Where a 10 mm round cable leaves a motor's housing, something soft must close the hole and keep the jacket off the hard edges. The hole is 12.2 mm across in a roof 2 to 2.2 mm thick and is split through its middle: one cover is already there when the piece is fitted, and the other slides in from the side. Counting from the roof's outer face, a cable clamp lies 3.7 mm below, and it takes all pull on the cable. The air is dry, with traces of oil, and 6,000 are needed a year.

The piece closes the hole and cushions but carries no pull, so it can be a plain rubber sleeve with a groove. NBR stands traces of oil, and pressing it in a mould gives groove and flanges at once.

Because the hole is split, the groove needs no stretching over an edge: the covers close into it from two sides. It is 12.2 mm across, to fill the hole, and 2.3 mm high, to take the roof at its thickest.

The outer flange is 15 mm across and hides the hole's edge. The inner one is 14 mm across and 1.2 mm thick, and ends 3.5 mm below the roof's face, 0.2 mm clear of the clamp. Outside, a 13 mm sleeve rises to 4.2 mm and keeps the jacket away from the roof when the cable bends. The bore matches the cable at 10 mm. Neither bore nor neck is squeezed, so the piece keeps out coarse dirt but not liquid; in dry air that is enough.

The part in build123d (millimetres):

```python
"""Cable collar. z = 0 is the roof's outer face, and z rises out of the housing; the groove takes the roofs of both covers."""

from build123d import *

COVER_WALL = 2
CABLE_D = 10
COLLAR_D, COLLAR_H, COLLAR_NECK_D, COLLAR_FLANGE_D, COLLAR_FLANGE_T = 13, 4.2, 12.2, 15, 1.2
COLLAR_FOOT = COVER_WALL + 0.3 + COLLAR_FLANGE_T


def outline(corners, plane=Plane.XY):
    """A face through corners (x, y) or (x, y, radius)."""
    with BuildSketch(plane) as sketch:
        Polygon(*[corner[:2] for corner in corners], align=None)
        for x, y, *radius in corners:
            if radius and radius[0]:
                fillet(sketch.vertices().sort_by_distance((x, y, 0))[0], radius[0])
    return sketch.sketch


def section(corners):
    """Half of a round piece's section, from corners (r, z)."""
    return outline(corners, Plane.XZ)


bore, sleeve, neck, flange = CABLE_D / 2, COLLAR_D / 2, COLLAR_NECK_D / 2, COLLAR_FLANGE_D / 2
roof, foot = COLLAR_FLANGE_T - COLLAR_FOOT, -COLLAR_FOOT
with BuildPart() as collar:
    revolve(section([
        (bore, COLLAR_H), (sleeve, COLLAR_H, 0.6), (sleeve, COLLAR_FLANGE_T, 0.5), (flange, 0.6), (flange, 0), (neck, 0),
        (neck, roof), (flange - 0.5, roof), (flange - 0.5, foot, 0.4), (bore, foot),
    ]), Axis.Z)

result = collar.part
```
